In a vehicle's 24 V power circuit, neighbouring devices are joined terminal to terminal by a rigid conductor.

- The two terminals are flat-topped posts of 20 mm diameter, level with each other and 90 mm apart, each with an M8 thread.
- It carries 250 A in continuous work, behind a 300 A fuse, with short peaks above that.
- It sits in a closed box with other warm equipment, so it should give off no more than 2 W.
- Another live conductor runs alongside; its near edge is 38 mm from the line between the posts. Keep at least 20 mm of air to it.
- Vehicle vibration must not loosen or crack it.
- 40 a year.

Current and heat set the section. A copper strip 24 x 4 mm has 96 mm², so 250 A flows at 2.6 A/mm². Over 90 mm its resistance is about 0.016 milliohm, which gives 1 W of heat. At the screw holes 60 mm² is left, at 4.2 A/mm², but there the strip lies on the post.

The 24 mm width covers the 20 mm posts fully. It also leaves 38 - 12 = 26 mm of air to the next conductor.

The posts are level, so the bar stays flat and needs no bend. It is laser-cut with round ends, 114 mm long overall, with two 9 mm holes 90 apart. The 1 mm over the M8 screws takes up small errors in the posts' places, so tightening does not strain them.

The edges are tumbled, and the bar is tinned to keep the contact faces from oxidising.

The model, in FreeCAD:

```python
"""Link bar."""

import FreeCAD as App
import Part
from FreeCAD import Vector

BAR_T = 4
BAR_W = 24
LINK = 90
SCREW = {3: (0.5, 5.5, 2.5, 3.4), 4: (0.7, 7, 3, 4.5), 5: (0.8, 8.5, 4, 5.5), 6: (1, 10, 5, 6.6), 8: (1.25, 13, 6, 9),
         10: (1.5, 16, 8, 11), 12: (1.75, 18, 10, 13.5), 16: (2, 24, 14, 18)}


def clear(d):
    return SCREW[d][3]


def make_busbar(a, b):
    """Copper strip from hole to hole."""
    r = BAR_W / 2
    along = (b - a).normalize() * r
    side = Vector(-along.y, along.x, 0)
    outline = Part.Wire([
        Part.Arc(a + side, a - along, a - side).toShape(),
        Part.LineSegment(a - side, b - side).toShape(),
        Part.Arc(b - side, b + along, b + side).toShape(),
        Part.LineSegment(b + side, a + side).toShape(),
    ])
    bar = Part.Face(outline).extrude(Vector(0, 0, BAR_T))
    holes = [Part.makeCylinder(clear(8) / 2, BAR_T, p) for p in (a, b)]
    return bar.cut(holes)


result = make_busbar(Vector(0, 0, 0), Vector(0, LINK, 0))
Part.show(result)
```
